At its top an actuator meets the cabin's joint through a fork. From the axis of the joint's 30 mm pin, which is 104 mm long, the actuator's rod ends 96 mm away; it is 55 mm across, and inside it a plug offers four M8 threads on a 13 mm radius, 1 mm below its end. The joint's head is 62 mm wide over its washers and 30 mm in radius. Its shaft can swing to within 65 degrees of the rod, and carries a bearing block of 47 mm radius that begins 61 mm from the pin. Loads are 15 kN of push and 6.8 kN of pull, with 73 and 53 kN at a runaway stop. During erection a stay must hold the fork by an M6 screw from one side. Dry hall, 120 a year.

The bearing block limits the fork's thickness. At 65 degrees its near corner comes to 61 x sin 65° - 47 x cos 65° = 35 mm beside the rod's axis. With 64 mm of depth the fork reaches 32 mm. That corner comes opposite the open gap; the ears, 31 mm to each side, clear the round block by about 8 mm.

I mill it from C45 and chrome plate it. The gap is 62.2 mm for the 62 mm head, with a rounded root, and the ears are bored to 29.97 mm to grip the pin.

The base lies between 78 and 98 mm from the pin. A recess 2 mm deep centres the rod, whose end presses directly on the steel, so the screws carry none of the push, and 13 kN of pull each at worst. They go in through the open gap before the joint is fitted. Their heads are sunk by 8.5 mm, and 9.5 mm of base remains under them, so that 25 mm screws reach 14.5 mm into the plug. The stay's M6 thread is in the side of the base.

CAD program (build123d, mm):

```python
"""Upper fork, drawn upside down: the pin's axis is x, and z runs from it down to the rod."""

import math
from build123d import *

LEAD_IN = 0.8
PITCH = {3: 0.5, 4: 0.7, 5: 0.8, 6: 1, 8: 1.25, 10: 1.5, 12: 1.75}  # ISO coarse
CLEAR = {3: 3.4, 4: 4.5, 6: 6.6, 8: 9, 10: 11, 12: 13.5}  # ISO 273 medium
COUNTERBORE = {8: 14.5, 10: 17.5}
EYE_W = 58
PIN_D = 30
WASHER_T = 3
WASHER_SINK = 1
FORK_W, FORK_DEPTH, FORK_ROOT_R, FORK_LEAD_IN = 104, 64, 8.5, 1
FORK_GAP = EYE_W + 2 * (WASHER_T - WASHER_SINK) + 0.2
EAR_BORE = PIN_D - 0.03
UPPER_FORK_L, UPPER_FORK_THROAT, ROD_RECESS, ROD_BOLT_SINK = 98, 78, 2, 8.5
ROD_BOLT_R, UPPER_FORK_CORNER = 13, 4
FORK_PLUG, FORK_PLUG_TAP = [(270, (UPPER_FORK_THROAT + UPPER_FORK_L) / 2)], 8
CORNERS = (45, 135, 225, 315)
ROD_D = 55
HIGH = (Align.CENTER, Align.CENTER, Align.MAX)
FLIP = Rot(180, 0, 0)


def round_edges(edges, d):
    return edges.filter_by(GeomType.CIRCLE).filter_by(lambda e: abs(e.radius - d / 2) < 0.001)


def circle_of(radius, angles):
    return [(radius * math.cos(math.radians(a)), radius * math.sin(math.radians(a))) for a in angles]


def radial(spots, radius, shift=0):
    """Places on a round piece, with z pointing outward and y along the piece."""
    return [Rot(0, 0, angle) * Plane((radius, 0, z + shift), (0, 1, 0), (1, 0, 0)).location for angle, z in spots]


def tapped(d, depth, pitch=None):
    """A blind tapped hole below z = 0, with its core drilled three pitches deeper."""
    pitch = pitch or PITCH[d]
    with BuildPart() as hole:
        Cylinder(d / 2, depth, align=HIGH)
        Cylinder(round(d - pitch + 0.01, 1) / 2, depth + 3 * pitch, align=HIGH)
    return hole.part


ROD_BOLTS = circle_of(ROD_BOLT_R, CORNERS)
UPPER_FORK_OUTLINE = [(FORK_W / 2, 0), (FORK_W / 2, UPPER_FORK_L), (-FORK_W / 2, UPPER_FORK_L), (-FORK_W / 2, 0)]


def fork_body(outline, throat):
    """Two round ears about the x axis, on a base toward +z."""
    with BuildPart() as fork:
        with BuildSketch(Plane.XZ):
            Polygon(*outline, align=None)
        extrude(amount=FORK_DEPTH / 2, both=True)
        Cylinder(FORK_DEPTH / 2, FORK_W, rotation=(0, 90, 0))
        with BuildSketch(Plane.XZ):
            RectangleRounded(FORK_GAP, 2 * throat, FORK_ROOT_R)  # round roots
        extrude(amount=FORK_DEPTH, both=True, mode=Mode.SUBTRACT)
        rim = fork.edges().filter_by_position(Axis.X, -FORK_GAP / 2 - 1, FORK_GAP / 2 + 1).filter_by_position(Axis.Z, -FORK_DEPTH, throat + 1)
        chamfer(rim.filter_by(Axis.Y, reverse=True), FORK_LEAD_IN)
        with Locations(Rot(0, 90, 0)):
            Hole(EAR_BORE / 2)
        chamfer(round_edges(fork.edges(), EAR_BORE), LEAD_IN)
    return fork.part


with BuildPart() as fork:
    add(fork_body(UPPER_FORK_OUTLINE, UPPER_FORK_THROAT))
    fillet(fork.edges().filter_by(Axis.Y).group_by(Axis.Z)[-1], UPPER_FORK_CORNER)
    with Locations(*radial(FORK_PLUG, FORK_DEPTH / 2)):  # takes the stay's screw during erection, and a plug afterwards
        add(tapped(6, FORK_PLUG_TAP), mode=Mode.SUBTRACT)
    with Locations((0, 0, UPPER_FORK_L)):
        Hole(ROD_D / 2, ROD_RECESS)
    with Locations(*[Pos(x, y, UPPER_FORK_THROAT) * FLIP for x, y in ROD_BOLTS]):
        CounterBoreHole(CLEAR[8] / 2, COUNTERBORE[8] / 2, ROD_BOLT_SINK)

result = fork.part
```
